Two sliding bars, one left and one right, lock the breaker truck's end beam to the panel's door posts. We need 1000 a year, preferably to one drawing.

Distances run outward from the panel's middle, with the bar locked. The beam's end flange lies at 313 to 316, the rail's web at 321 to 324 and the post at 330 to 332.7. Rail and post have slots 26 high and 6.95 wide. A handle's legs meet the bar at 190 and 280, with M5 screws. Pulling the handle moves the bar 20 inward, which must free the rail. A coil spring, 10 inside and 12 outside, pushes the bar out; it sits on a stop at 104 and should be 50 long when locked.

A 63 kA short circuit throws the truck toward the operator. I estimate 1.5 × 2×10⁻⁷ × 63 000² × ln(255/20) = 3 kN, so 1.5 kN a bar. Count on the post alone.

The bar is a bolt loaded across its thickness, between the beam's flange and the post. A flat profile does the job, so it is laser-cut from S235 plate, tumbled and zinc plated.

**Thickness.** From the middle of the flange to the middle of the post is 16.8 mm, so 1.5 kN gives 25 N m. A section 24 high and 6.35 thick sees 157 MPa. At 4.76 thick it would see about 280 MPa and yield.

**Length.** The tip reaches 338, which is 5.3 past the post. Drawn back 20 it stands at 318, 3 clear of the rail.

**Fit.** The slots leave 1 mm above and below and 0.3 at each face. The tip's corners are rounded 3 to help it find them.

**Inner end.** The heel at 154 gives the spring its 50 mm. A tail 14 long and 6 high keeps the spring centred.

The outline is symmetrical about its long axis, so the same bar turns over for the other side. Two 5.5 mm holes take the handle's screws.

CAD program (CadQuery, mm):

```python
"""Latch bar. The origin lies between the handle's legs; the tail enters the spring."""

import cadquery as cq

PLATE_6 = 6.35
CLEAR = {3: 3.4, 4: 4.5, 5: 5.5, 6: 6.6, 8: 9, 10: 11, 12: 13.5}
LATCH_T = PLATE_6
LATCH_H = 24
LATCH_X = (154, 338)
HANDLE_X = 235
HANDLE_LEGS = (-45, 45)

(heel, tip), half = (x - HANDLE_X for x in LATCH_X), LATCH_H / 2

result = (
    cq.Workplane("XZ")
    .polyline([(heel, -half), (tip, -half), (tip, half), (heel, half), (heel, 3), (heel - 14, 3),
               (heel - 14, -3), (heel, -3)])
    .close()
    .extrude(LATCH_T / 2, both=True)
    .edges("|Y and >X")
    .fillet(3)
    .faces("<Y")
    .workplane(origin=(0, 0, 0))
    .pushPoints([(x, 0) for x in HANDLE_LEGS])
    .hole(CLEAR[5])
)
```
